Six of these make the ornate window cage of an outdoor lantern, so 60,000 are needed a year. Measure from the lantern's axis and from the top of a bowl boss with an M4 thread, 66 mm out and 9 mm off the panel's middle. The bowl's floor is 7 below, and its lip, 92.5 mm out, rises to 2.5 below. A round dam in the bowl, 76 to 78 mm out, rises to 0.5 below. The cornice's underside is at 182.5, and its face slopes outward from 78 mm there. An M3 screw comes down through it, 71.5 mm out on the middle line, in a pocket 9 mm across. Round the screw, a pad in the pocket reaches down to 182 and bears on the panel. Neighbours meet at mitres, 30° either side. A pane 81 x 172 x 2 mm is bedded behind, its front 74 mm out and its foot at 3.5. Stripes behind it must show from 15 to 174. A push on the lantern puts 90 N up or down on the lower screw.

One shallow die without slides is the aim at 60,000 a year. The panel is therefore an A380 die casting with a flat back, 74.5 mm from the axis, which is the parting and also the pane's bed. Posts, arches and scrolls are rounded bars that draw forward.

Each side ends in half a post, cut 0.25 mm short of the mitre, so two panels make one whole post with a seam for sealant. A slim mullion and open tracery leave the stripes in view. The coved sill is hollow behind.

The panel bears only on two lugs. The lower is 11 by 3 mm: 90 N × 15 mm / 16.5 mm³ = 82 MPa, about half of A380's yield. The upper is at most 7 mm wide, fits the cornice's pocket and is tapped M3. Post tops stop about 0.4 mm short of the cornice and the sill's foot 0.2 mm above the bowl, so the screws don't strain the ornament.

CAD program (FreeCAD, mm):

```python
"""Panel. The lantern's axis is z, and z = 0 lies 154 mm below the top of the bowl boss; the panel faces -y."""

import FreeCAD as App
import Part
from FreeCAD import Vector
from math import atan2, cos, degrees, radians, sin, tan

WALL = 2.5  # castings
CORNERS = range(0, 360, 60)
CLEAR = {3: 3.4, 4: 4.5, 5: 5.5, 6: 6.6, 10: 10.5, 12: 12.5}
HUB_SEAT = 69.5
DOME_H, LIP_H, COVE_H, ROOF_Z = 75, 7, 17, 360.5
BOWL_Z = HUB_SEAT + DOME_H
SILL_Z, CORNICE_Z = BOWL_Z + LIP_H, ROOF_Z - LIP_H
POST_FOOT, POST_TOP = SILL_Z + COVE_H, CORNICE_Z - COVE_H
EAR, EAR_GROWTH = (91, 7, 8.5), (1.05, 0.3, 0.45)  # tip radius, half widths at tip and root, at the posts; growth with the hexagon
LUG_X, LUG_N, LUG_H = 9, 66, 9.5  # bosses under the panels' lugs, off centre so that a driver passes the crests
COVE = [(91.3, 0), (82.5, 6), (78, COVE_H)]
SPIGOT, SPIGOT_ROOM = WALL - LIP_H, 89
COVE_ROOM = [(88.7, -2), (79.8, 4.6), (74.8, COVE_H - WALL)]
CREST_N = 71.5
CREST_POCKET = 9
BACK, POST_N, POST_R, SHAFT_R, MULLION_R, SEAM = 74.5, 73, 6.3, 5, 4, 0.25
SPRING_Z, CREST_Z, LEAN = 274, 333, 33
GREAT_ARCH = [(40.5, SPRING_Z - 1), (27, 306.5), (-4, 322.2)]
LANCET, LANCET_X = [(1.8, SPRING_Z - 1), (8, 288.5), (21, 300.5)], 19.5
SCROLLS = [  # thickness, whether it ends in a bud, path
    (2.3, False, [(0, 322.5), (2.5, 326), (6, 326.5), (10, 323.5)]),
    (2.9, True, [(9.5, 329.5), (10.5, 323), (14, 318.5), (20, 317.8), (25, 320.5), (26, 325.5), (22.5, 328.5), (19.5, 326)]),
    (2.6, False, [(32, 301.5), (35.5, 304.5), (35.5, 309), (31.5, 314), (27.5, 320), (27, 327), (30, 330.5), (34, 329.5), (39, 323)]),
    (2.2, True, [(31.3, 314.2), (34.5, 318.5), (34.5, 322.5), (32, 324.5)])]
CALYX = [(0, -7), (3.6, -6), (4.2, -3.2, 0.6), (4.8, 2.2, 1.5), (8, 8, -0.3), (0, 10)]
LEAVES = [(0, 16.5, 3.2), (27, 13.5, 2.4), (54, 12, 2.4)]  # angle, length, tip radius
LEAF_N, LEAF_Z = COVE[-1][0] + 0.4, POST_TOP - 0.1
CREST_TOP, CREST_LUG_T = POST_TOP - 0.5, 5.2  # the lug behind the crest bears the cornice, posts and leaves stand clear
SILL_BEAD, SILL_BEAD_AT = (1.1, 75), Vector(0, 0.2 - COVE[-1][0], POST_FOOT - 1.2)  # radius and length
PENDANT, PENDANT_AT = [(0, -8), (7, 0.5), (3.5, 5.5), (-3.5, 5.5), (-7, 0.5)], Vector(0, -81.3, POST_FOOT - 7)
LUG_W, LUG_T, LUG_END, SILL_FOOT = 11, 3, 61.5, SILL_Z + SPIGOT + 0.2  # the lug bears, the sill's foot stands clear
LUG_Z = BOWL_Z + LUG_H

O, X, Y, Z = Vector(0, 0, 0), Vector(1, 0, 0), Vector(0, 1, 0), Vector(0, 0, 1)


def polar(r, angle):
    return r * cos(radians(angle)), r * sin(radians(angle))


LUG_HOLE, CREST_HOLE = Vector(LUG_X, -LUG_N, LUG_Z + LUG_T), Vector(0, -CREST_N, CREST_TOP)


def contour(points, height=0):
    """A closed wire of straights and arcs; a point's third number is the bulge of the arc that ends there."""
    edges = []
    for start, end in zip(points, points[1:] + points[:1]):
        a, b = Vector(start[0], start[1], height), Vector(end[0], end[1], height)
        if len(end) == 3:
            chord = b - a
            middle = (a + b) * 0.5 + Vector(chord.y, -chord.x, 0) * (end[2] / chord.Length)
            edges.append(Part.Arc(a, middle, b).toShape())
        else:
            edges.append(Part.LineSegment(a, b).toShape())
    return Part.Wire(edges)


def turned(outline):
    """A solid of revolution about z, from radii and heights."""
    return Part.Face(contour(outline)).rotated(O, X, 90).revolve(O, Z, 360)


def stack(section, rows, ruled=True):
    """A loft through section(size) at each height."""
    wires = [contour(section(size), height) for size, height in rows]
    return Part.makeLoft(wires, True, ruled, False, 8)


def wedge(section, rows):
    """A tapered block from the upright section(size) at one distance from the axis to that at a greater one."""
    (back_size, back), (front_size, front) = rows
    low, _, high, _ = section(front_size)
    low2, _, high2, _ = section(back_size)
    return Part.makeWedge(low[0], -front, low[1], low2[1], low2[0], high[0], -back, high[1], high2[1], high2[0])


def half_space(x=-500, y=-500, z=-500):
    """All that lies on one side of a plane."""
    return Part.makeBox(1000, 1000, 1000, Vector(x, y, z))


def eared(flat):
    """The lantern's plan: a hexagon with an ear at each corner."""
    tip, half, root = (size + rate * (flat - COVE[-1][0]) for size, rate in zip(EAR, EAR_GROWTH))
    foot = (flat - root / 2) / cos(radians(30))
    points = []
    for a in CORNERS:
        c, s = polar(1, a)
        points += [(x * c - y * s, x * s + y * c) for x, y in ((foot, -root), (tip, -half), (tip, half), (foot, root))]
    return points


def oblong(x, y, width, height):
    return [(x + i * width / 2, y + j * height / 2) for i, j in ((-1, -1), (1, -1), (1, 1), (-1, 1))]


def reeded(angles, rise):
    """A round section with a reed from each angle to the next."""
    return lambda r: [(*polar(r, a), rise * r) for a in angles]


def cove():
    return stack(eared, [(COVE[0][0] + 0.2, SPIGOT), COVE[0]]).fuse(stack(eared, COVE, ruled=False))


def cove_room():
    return (
        stack(eared, [(SPIGOT_ROOM, SPIGOT), COVE_ROOM[0]])
        .fuse(stack(eared, COVE_ROOM, ruled=False))
        .fuse(stack(eared, [COVE_ROOM[-1], (LUG_END, COVE_ROOM[-1][1] + 0.8)]))
    )


def bar(path, width, thick):
    """A rounded bar of the tracery."""
    points = [Vector(x, 0.5 - BACK, z) for x, z in path]
    if len(path) == 3:
        curve = Part.Arc(*points)
    else:
        curve = Part.BSplineCurve()
        curve.interpolate(points)
    edge = curve.toShape()
    start = points[0]
    across = edge.tangentAt(edge.FirstParameter).cross(Y)
    section = Part.Ellipse(start + Y * (thick + 0.5), start + across * (width / 2), start).toShape()
    return Part.Wire([edge]).makePipeShell([Part.Wire([section])], True, False)


def column(r):
    """A reeded shaft with its base and its collar of three beads."""
    b = r + 0.3
    collar = turned([(0, -14), (b, -13), (b, -10.4, 0.9), (b, -6.4), (b, -3.8, 0.9), (b, -2.6), (b, 0, 0.9), (0, 1)])
    base = turned([(0, -2), (b + 0.4, -1.5), (b + 0.2, 1.6, 1), (b, 4.2, 0.7), (0, 5.2)])
    return (
        stack(reeded(range(0, 360, 30), 0.1), [(r - 0.2, POST_FOOT), (r - 0.2, SPRING_Z - 6)])
        .fuse(collar.translated(Vector(0, 0, SPRING_Z)))
        .fuse(base.translated(Vector(0, 0, POST_FOOT)))
    )


def behind_crest():
    """The room that the cornice takes, behind the crest's leaves."""
    outline = [(1 - BACK, CREST_TOP), (1 - BACK, LEAF_Z + 20), (-LEAF_N - 20 * tan(radians(LEAN)), LEAF_Z + 20), (-LEAF_N, LEAF_Z),
               (-BACK - 0.3, CREST_TOP)]
    points = [Vector(-16, y, z) for y, z in outline]
    return Part.Face(Part.makePolygon(points + points[:1])).extrude(Vector(32, 0, 0))


def crest():
    body = turned(CALYX).translated(Vector(0, 0.3 - BACK, CREST_Z))
    for angle, length, r in LEAVES:
        leaf = turned([(0, 0), (1.6, 0), (r, length - 1.6 * r), (0, length, 0.3 * r)])
        for side in {angle, -angle}:
            body = body.fuse(
                leaf.rotated(O, Y, side)
                .translated(Vector(0, 0.3, 0.5))
                .rotated(O, X, LEAN)
                .translated(Vector(0, -LEAF_N, LEAF_Z))
            )
    return body.cut(behind_crest())


def sill():
    """The solid cove, with a bead along its top and the sunk pendant under the mullion."""
    drop = lambda k: [(k * x, k * y) for x, y in PENDANT]
    pendant = stack(drop, [(1.35, -1.5), (0.9, 2.2)]).rotated(O, X, 65).translated(PENDANT_AT)
    sinking = stack(drop, [(0.45, 1.2), (0.72, 2.3)]).rotated(O, X, 65).translated(PENDANT_AT)
    radius, length = SILL_BEAD
    return (
        cove()
        .fuse(stack(eared, [COVE[-1], (BACK - 1, COVE_H + 0.6)]))
        .translated(Vector(0, 0, SILL_Z))
        .fuse(Part.makeCylinder(radius, length, SILL_BEAD_AT - X * (length / 2), X))
        .fuse(pendant)
        .cut(sinking)
        .common(half_space(z=SILL_FOOT))
    )


def relief():
    """A panel's front, before its back and its mitres are cut."""
    lancet = bar(LANCET, 3.2, 2.7).common(half_space(x=LANCET_X - 1000))
    lancet = lancet.fuse(lancet.mirror(Vector(LANCET_X, 0, 0), X))
    shaft = turned([(0, SPRING_Z - 2), (SHAFT_R, SPRING_Z - 2), (SHAFT_R, CREST_TOP - 3), (SHAFT_R + 0.6, CREST_TOP - 0.3, 1.1), (0, CREST_TOP + 0.1)])
    body = (
        column(POST_R)
        .fuse(shaft)
        .translated(Vector(POST_N * tan(radians(30)), -POST_N, 0))
        .fuse(bar(GREAT_ARCH, 3.8, 3.3))
        .fuse(lancet)
    )
    for thick, bud, path in SCROLLS:
        body = body.fuse(bar(path, 2.4, thick))
        if bud:
            (x0, z0), (x, z) = path[-2:]
            body = body.fuse(
                turned([(0, 0), (1.7, 0), (1.45, thick + 0.3), (0.8, thick + 1.1), (0, thick + 1.3)])
                .rotated(O, Z, degrees(atan2(z0 - z, x0 - x)))  # the bud's seam lies under the bar
                .rotated(O, X, 90)
                .translated(Vector(x, 1 - BACK, z))
            )
    body = body.common(half_space(x=0))
    return (
        body.fuse(body.mirror(O, X))
        .fuse(column(MULLION_R).translated(Vector(0, 0.8 - BACK, 0)))
        .fuse(crest())
        .fuse(sill())
    )


def mitred(back, front, height, seam=0):
    """A slab of one side of the hexagon."""
    outline = [(side * (n * tan(radians(30)) - seam), -n) for side, n in ((1, back), (-1, back), (-1, front), (1, front))]
    return Part.Face(contour(outline)).extrude(Vector(0, 0, height))


def panel_sector():
    """What lies in front of a panel's back and between its mitres."""
    return mitred(BACK, 2 * BACK, NECK_TOP, SEAM)


NECK_TOP = ROOF_Z + DOME_H

lug_section = lambda g: oblong(LUG_X, LUG_Z + LUG_T / 2, LUG_W + 6 * g, LUG_T + 2 * g)
crest_section = lambda g: oblong(0, CREST_TOP - (CREST_LUG_T - g / 10) / 2, CREST_POCKET - 2 - g, CREST_LUG_T - g / 10)
lug = wedge(lug_section, [(-0.05, LUG_END), (0.25, SPIGOT_ROOM - 1)])
room = cove_room().translated(Vector(0, 0, SILL_Z)).cut(lug)
panel = (
    relief()
    .common(panel_sector())
    .cut(room)
    .fuse(lug.common(half_space(y=-BACK)))
    .fuse(wedge(crest_section, [(2.2, CREST_N - 3.2), (0, BACK)]))
)
panel = panel.cut(Part.makeCylinder(3 / 2, CREST_LUG_T + 1, CREST_HOLE - Z * (CREST_LUG_T + 1)))
panel = panel.cut(Part.makeCylinder(CLEAR[4] / 2, 3 * LUG_T, LUG_HOLE - Z * (1.5 * LUG_T)))

result = panel.removeSplitter()
Part.show(result)
```
